- Joins a splayed leg to the underside of a sideboard's 22 mm MDF floor. Four per cabinet, one at each corner: 12,000 a year.
- Datum: the point on the underside directly above the centre of the leg's top.
- The leg's top is flat, 39 mm across, 14 mm below the datum. The leg leans 10 degrees outward along the corner's diagonal.
- An M8 stud stands 12 mm out of the leg's top. It screws into a bought weld nut, 6.5 mm high with a 10.4 mm collar.
- The floor's nearest edge is 55 mm from the datum.
- Loads: 330 N up from the leg, and 300 N sideways at the foot, 172 mm down the leg.
- Dry rooms; glimpsed from low down.

The leg brings up to 61 N·m: 51 from an outward push at the foot, and 10 from the 330 N, as the lean sets the foot 30 mm outside the leg's top. That is too much for one fixing in MDF, so the plate spreads it over four screws on a 66 mm square. I press it from 4 mm S235 sheet, which takes the forming, welds well and is zinc plated afterwards.

The middle rises to a seat tilted 10 degrees, with a flat 40 mm across for the leg's shoulder. The seat therefore sets the lean, wherever the thread happens to stop. The hollow behind it houses the weld nut and the stud's end; a 10.5 mm hole locates the nut's collar.

The walls slope at 45 degrees to the seat, and the seat's inside radius is 8 mm, two thicknesses, so the sheet draws without tearing. The tilt makes the inner slope longer, so the seat sits 5 mm off the plate's middle each way, toward the corner, to clear the screws.

The 86 mm square is symmetrical about its diagonal, so one plate fits all four corners.

The model, in CadQuery:

```python
"""Leg plate, modelled upside down: z = 0 is the floor's underside and +Z points down, toward the leg.

The origin is the plate's middle; the brief's datum lies at (5, 5, 0).
"""

import cadquery as cq

LEAN = 10
PLATE_W, PLATE_T, PLATE_R, PLATE_PITCH, PLATE_HOLE = 86, 4, 10, 66, 5.5
SEAT_D, SEAT_H, SEAT_R, SEAT_HOLE = 50, 14, 8, 10.5  # seat for a DIN 929 M8 weld nut
SEAT_SHIFT = 5  # toward the outer corner, so that the seat's long slope clears the screws
SEAT = (
    cq.Location((SEAT_SHIFT, SEAT_SHIFT, SEAT_H))
    * cq.Location((0, 0, 0), (0, 0, 1), 45)
    * cq.Location((0, 0, 0), (0, 1, 0), LEAN)
)


def plate_form(rise, width):
    """All that lies under the leg plate's inner (rise 0) or outer (rise PLATE_T) face."""
    top_r = SEAT_D / 2 - (PLATE_T - rise) * (2 ** 0.5 - 1)  # walls at 45 degrees
    cone = cq.Workplane(
        obj=cq.Solid.makeCone(
            top_r + 2 * SEAT_H, top_r, 2 * SEAT_H,
            pnt=cq.Vector(0, 0, rise - PLATE_T - 2 * SEAT_H),
        )
    ).edges(">Z").fillet(SEAT_R + rise)
    above = cq.Workplane(origin=(0, 0, rise)).box(
        4 * PLATE_W, 4 * PLATE_W, 2 * SEAT_H, centered=(True, True, False)
    )
    base = cq.Workplane(origin=(0, 0, rise)).rect(width, width).extrude(-(20 + rise))
    return (
        cq.Workplane(obj=cone.val().moved(SEAT))
        .intersect(above)
        .union(base)
        .edges("%ELLIPSE")
        .fillet(SEAT_R + PLATE_T - rise)
    )


plate_holes = (
    cq.Workplane()
    .rarray(PLATE_PITCH, PLATE_PITCH, 2, 2)
    .circle(PLATE_HOLE / 2)
    .extrude(PLATE_T)
)
seat_hole = (
    cq.Workplane(cq.Plane(SEAT))
    .circle(SEAT_HOLE / 2)
    .extrude(2 * SEAT_H, both=True)
)

result = (
    plate_form(PLATE_T, PLATE_W)
    .edges("|Z")
    .fillet(PLATE_R)
    .cut(plate_form(0, 2 * PLATE_W))
    .cut(plate_holes)
    .cut(seat_hole)
)
```
